When a pool cleaner is lifted out, its water must leave through the tray's floor; while it runs, the same holes must stay shut. Design the valve for one drain.

Datum is the floor's flat underside, at the drain's centre. The drain is a ring of openings from 10 to 40 mm in diameter, divided by four bars 2.5 wide, with a 4 mm hole in the middle. A flat area of 55 mm diameter is free round it, and the pool's floor is 12 mm below. On top lies a loose screen with a 4.2 mm eyelet, whose upper face is 3.5 above the datum. It has to be held down too. Suction pulls upward; on lifting, up to about 130 mm of water presses down. Chlorinated or salt water, 5 to 35 °C. Four per machine, 120,000 a year, fitted by hand from below.

An umbrella of silicone does the whole job in one piece: suction draws it against the floor, and the water's weight folds it down. 130 mm of water is 1.3 kPa, which on about 1,000 mm² of openings gives 1.3 N, so the disc has to be soft. It is 1 mm thick.

At 47 mm across it overlaps the openings by 3.5 mm all round. Its last 1.5 mm stands 0.2 mm proud, so the rim touches first and is lightly pressed. The middle thickens to 2 mm, where the stem pulls.

The 4.2 mm stem is a light squeeze in the 4 mm hole. A bead, 5.6 mm across, begins 3.5 mm above the sealing face and so snaps over the screen's eyelet and holds it. A thin tail reaches 12.5 mm up for the fitter's pliers; until the bead is drawn into the hole, only some 3 mm of it stands above the screen, too little for fingers. The mould parts at the umbrella's edge, and the bead is stripped out by stretching.

The model, in FreeCAD:

```python
"""Drain valve. An umbrella under the floor, at its seat: the suction draws it shut, and the water's weight folds it down as the robot is lifted.
It is pulled in by its tail, until its bead holds the screen."""

import FreeCAD as App
import Part
from FreeCAD import Vector

TRAY_WALL = 3.5
DRAIN_HUB_D = 10
DRAIN_STEM_D = 4
VALVE = (47, 1)
SQUEEZE = 0.2  # how far the rim stands proud, to be pressed against the floor


def turned(points):
    """A section of (r, z) points turned about Z."""
    face = Part.Face(Part.makePolygon([Vector(r, 0, z) for r, z in points + points[:1]]))
    return face.revolve(Vector(0, 0, 0), Vector(0, 0, 1), 360)


r, t, stem, bead = VALVE[0] / 2, VALVE[1], DRAIN_STEM_D / 2 + 0.1, TRAY_WALL
valve = turned([(0, -t - 1), (DRAIN_HUB_D / 2 - 1, -t - 1), (DRAIN_HUB_D / 2 + 1, -t), (r, -t), (r, SQUEEZE), (r - 1.5, SQUEEZE), (r - 2.5, 0), (stem, 0),
                (stem, bead), (stem + 0.7, bead), (stem + 0.7, bead + 0.8), (1.2, bead + 3.5), (1, bead + 9), (0, bead + 9)])

result = valve
Part.show(result)
```
